Signal lamps sit at the four lower corners of a robot's deck and must be seen from the front and from the side. Each needs a light-spreading block in a notch of the plastic side cover. x runs from the notch's inner end toward the corner; depth counts from the cover's outer face.

- Notch: 20.2 mm high and 20 mm deep, with R1.6 at its inner corners, open at the cover's end.
- The cover ends at x 63 on its face and at x 64 at 20 mm depth; the edge between face and end is rounded to R6.
- A light board, 58 x 16 mm, is bonded on from behind. The last 9 mm at each end carry no components, and its LEDs need up to 6 mm.
- One shape for all four corners; 800 a year.

Seen from above, the block has one outline over its whole height, so it can be cut from opal acrylic sheet. Cast sheet sold as 20 mm may be 2 mm thicker or thinner, which the notch doesn't allow, so 25 mm sheet is first milled down to 20 mm, within 0.1 mm. The laser leaves the edges polished, and those edges are the faces that people see. A mould isn't needed, even for 800 a year.

The height leaves 0.1 mm above and below for the bond. The block starts 1.7 mm from the notch's end, clear of its R1.6 corners. From there it runs about 62 mm to the cover's end, follows its slope, and is rounded to R6 at the corner, flush with the cover on both sides.

At the back a pocket 41.8 mm wide and 6 mm deep takes the LEDs. Beside it stand two lands, to which the board's free ends are bonded. About 14 mm of opal material remain in front of the pocket and spread the light. Top and bottom are alike, so the block turned over fits the opposite corner.

The part in build123d (millimetres):

```python
"""Deck lens."""

import functools
from build123d import *

DECK_L = 510
SIDE_EDGE = 6
LAMP_X = 190
LAMP_H = 20
LAMP_DEPTH = 20


def outline(points, radius=0, plane=Plane.XY):
    """A polygon; a corner's third number is a radius of its own."""
    with BuildSketch() as s:
        Polygon(*[p[:2] for p in points], align=None)
        for x, y, *own in points:
            if r := own[0] if own else radius:
                fillet(s.vertices().sort_by_distance((x, y, 0))[0], r)
    face = s.face()
    return plane * (face if face.normal_at().Z > 0 else -face)


GLUE = 0.1  # bond line
LAMP_CORNER = 1.6  # the cutter's radius
LENS_X = LAMP_X + LAMP_CORNER + GLUE


@functools.cache
def make_deck_lens():
    """An opal block that wraps round the cover's corner; x runs toward the corner, y outward.

    The origin lies in the cover's outer face, at the block's mid height and 1.7 from the notch's inner end.
    """
    length = DECK_L / 2 - 1.5 - LENS_X
    depth = LAMP_DEPTH - GLUE
    with BuildPart() as p:
        front = [(0, 0), (0, -depth), (9, -depth), (9, 6 - depth, 2), (length - 11, 6 - depth, 2), (length - 11, -depth)]
        extrude(outline(front + [(length + 0.5, -depth), (length - 0.5, 0, SIDE_EDGE)]), LAMP_H / 2, both=True)
    return p.part


result = make_deck_lens()
```
